Two transverse walls close the front and rear of a robot's welded frame box. One drawing should serve both places; at 200 robots a year that makes 400.

Datum: the robot's centreline and the top of the base plate.

- The side walls' inner faces stand at ±262 mm.
- Base plate, 6 mm thick: slots of 30.3 x 8.3 mm centred at -200, 0 and 200.
- The deck lies on top, 112 up.
- Square 20 mm posts are welded to the inner face, centred at ±230, and at 0 in front or ±30 at the rear.
- At the rear, two 8 mm ribs at ±30 join the outer face. They help to hold a suspension pin 80 mm behind that face, which pushes up with as much as 4.8 kN.

Bundles of power and signal leads, single ones up to 8 mm thick, must pass through on both sides of the middle.

The wall has to carry a pin load at its middle and still let the harness through. I cut it from 8 mm S235, to suit the slots and the welds to its neighbours.

It is 524 mm long, which just fills the space between the side walls, and is cut 114 mm high, of which 112 mm stays once the top is milled. Three tabs, 30 mm wide and 4.5 mm deep, set it in the base plate.

The leads get two windows of 130 x 60 mm, centred 125 mm either side of the middle. That leaves a solid pier 120 mm wide, so the rear ribs and the posts at ±30 all land on full plate with 20 mm to spare. The outer posts begin 30 mm beyond the windows. Above each window 32 mm of plate remains under the deck after milling, and 20 mm below. Corners of 15 mm radius avoid a sharp notch and suit a rubber edging. The top is milled with the rest of the frame after welding. A wall cut to the deck's 112 mm would leave nothing to mill off, so the model has 2 mm more along the top, 114 mm without the tabs. The side walls, the posts and the three ribs that prop the deck by the lift's screws are all milled with it, so I ask their designers for the same 2 mm on top.

The model, in build123d:

```python
"""Cross web, drawn lying flat: x = 0 is the robot's centreline, y the height above the base plate, z = 0 the middle of the thickness."""

from build123d import *

def pair(x, y=0):
    return [(x, y), (-x, y)]


THICK = 8
BASE_Z = 26
BASE_T = 6
FLOOR = BASE_Z + BASE_T
BOX = 270
DECK_Z = 144
WEB_HIGH = DECK_Z - FLOOR
MILL_STOCK = 2  # comes off the top when the welded frame is milled
TAB_W = 30
TAB_DEEP = 4.5
CROSS_TABS = (-200, 0, 200)
WEB_WINDOW, WEB_WINDOWS = (130, 60, 15), pair(125, 50)


def tabs(places):
    with Locations([(x, 0) for x in places]):
        Rectangle(TAB_W, TAB_DEEP, align=(Align.CENTER, Align.MAX))


with BuildPart() as web:
    with BuildSketch():
        Rectangle(2 * (BOX - THICK), WEB_HIGH + MILL_STOCK, align=(Align.CENTER, Align.MIN))
        tabs(CROSS_TABS)
        with Locations(WEB_WINDOWS):
            RectangleRounded(*WEB_WINDOW, mode=Mode.SUBTRACT)
    extrude(amount=THICK / 2, both=True)

result = web.part
```
